One end of a conveyor roller must float endwise in the frame, so that heat doesn't load its bearings. This part houses the bearing there and stands still in the frame's seat.

Positions are from the roller's turning end face:
- Bearing: 19 mm outside, from 4.1 to 10.1 mm.
- Frame seat: stainless, 25 mm H8, blind, from 2 to 17 mm. It is pushed on endwise, unseen, and must not be worn.
- The shaft ends at 11.8 mm and may never touch the seat's floor. A shaft circlip, 14 mm across, sits outboard of the bearing.
- A sleeve 15 mm across must reach the inner race from outboard.
- A puller plate 1.2 mm thick must fit between this part and the roller, and draw the bearing off with it.

Load is 100 N radial. Washing reaches 80 °C, and the part must still slide then. 600 a year, with no money for moulds.

A plastic ring spares the steel seat, and acetal turns cleanly from rod, with no mould.

The pocket is 18.9 mm, 0.1 mm tight on the bearing. That swells the outside by about 0.09 mm, so the ring is turned to 24.8 mm and becomes 24.89 mm. At 80 °C it reaches 24.8 × (1 + 0.00011 × 60) = 24.96 mm in a seat of 25.02 mm, which leaves 0.06 mm to slide.

Heat also frees the bearing in its pocket, so it is held both ways: by a 2.4 mm lip outboard and by a DIN 472 circlip in a 20 mm groove inboard. The circlip also brings the bearing along when the ring is pulled.

The ring is 11 mm long, from 1.5 to 12.5 mm. That leaves room for the puller's plate, and the ring meets a seat floor 0.7 mm before the shaft could. The lip's 16.5 mm bore passes the sleeve and the shaft circlip. A 2.5 mm chamfer on the outer end guides the seat on.

The part in CadQuery (millimetres):

```python
"""Short ring. z = 0 is its outer end, 12.5 mm from the roller's end face; Z points towards the roller."""

import cadquery as cq

EDGE = 0.3  # broken edges
BEARING_D = 19
BEARING_W = 6
FRAME_SEAT_D = 25  # H8, the conveyor maker's own size
SHORT_RING_D = FRAME_SEAT_D - 0.2  # then still floats endwise, also in a wash at 80 C
SHORT_RING_L = 11
SHORT_RING_LEAD = 2.5  # chamfer on its outer end, which enters the frame's seat
SHORT_LIP = 2.4
LIP_BORE = 16.5
POCKET_D = BEARING_D - 0.1  # housing seat 698; a circlip holds the bearing when hot water loosens the acetal
POCKET_LEAD_ANGLE = 60
BORE_CLIP_GROOVE = 20
BORE_CLIP_SLOT = 1.1

d = SHORT_RING_D
length = SHORT_RING_L
lip = SHORT_LIP
lip_edge = SHORT_RING_LEAD

# circlip groove
groove = (
    cq.Workplane("XY", origin=(0, 0, lip + BEARING_W))
    .circle(BORE_CLIP_GROOVE / 2)
    .extrude(BORE_CLIP_SLOT)
)

result = (
    cq.Workplane("XY")
    .circle(d / 2)
    .extrude(length)
    .faces("<Z").edges().chamfer(lip_edge)
    .faces(">Z").edges().chamfer(EDGE)
    .faces(">Z").workplane()
    .hole(LIP_BORE)
    .faces(">Z").workplane()
    .cskHole(POCKET_D, POCKET_D + 2 * EDGE, POCKET_LEAD_ANGLE, depth=length - lip)
    .cut(groove)
)
```
